Seventy-two small pivots a year, please, for the drum brakes of a walker. Each one stands on a flat 5 mm plate and carries either a brake shoe (aluminium) or the brake's lever (steel). Both are 14 mm thick with a reamed 12 mm bore. They swing a few degrees at each braking and must neither bind nor climb off.

The plate has a 5.5 mm hole at each place, countersunk on its far side for an M5 head, and an M5 × 12 screw will come through it. Above the plate, the floor of the turning drum passes at 16.5 mm and must never be touched.

When the brake is parked, a shoe may push sideways on its pivot with up to 900 N at half its thickness. Nobody will oil it, and damp can get in.

Brass runs dry against both steel and aluminium and doesn't rust, so the pivot can be its own bearing and no bush is needed. It also turns quickly from bar. In damp, though, brass makes the aluminium round it corrode, and the white crust can fill the small gap in a shoe's bore and jam the brake. So each shank must get a thin coat of waterproof grease when the brake is put together, and again whenever the shoes come off; none may reach the linings or the drum.

The shank is 11.94 mm, which leaves 0.06 mm in the bore. It is 14.3 mm long, so the swinging piece keeps 0.3 mm of end play however hard the screw is tightened. A head of 15 mm diameter and 1 mm thickness retains the piece. The whole pivot is 15.3 mm high and passes the drum's floor with 1.2 mm to spare; a screw head on top wouldn't fit there.

So the thread comes from below: M5, 9 mm deep, of which the screw uses 7 mm. The 900 N acts 7 mm above the plate and makes 6.3 N m. Round the threaded hole that is about 39 MPa. A 0.3 mm chamfer at the foot lets the pivot enter the bore and sit flat.

CAD program (CadQuery, mm):

```python
"""Brake post."""

import cadquery as cq

BRAKE_T = 14
BRAKE_POST_D, BRAKE_POST_HEAD, BRAKE_POST_TAP = 12, 15, 9

r, head, top = BRAKE_POST_D / 2 - 0.03, BRAKE_POST_HEAD / 2, BRAKE_T + 0.3
post = (
    cq.Workplane("XZ")
    .polyline([(0, 0), (r - 0.3, 0), (r, 0.3), (r, top), (head, top), (head, top + 1), (0, top + 1)])
    .close()
    .revolve(360, (0, 0), (0, 1))
)
post = post.cut(cq.Workplane("XY").circle(5 / 2).extrude(BRAKE_POST_TAP))

result = post
```
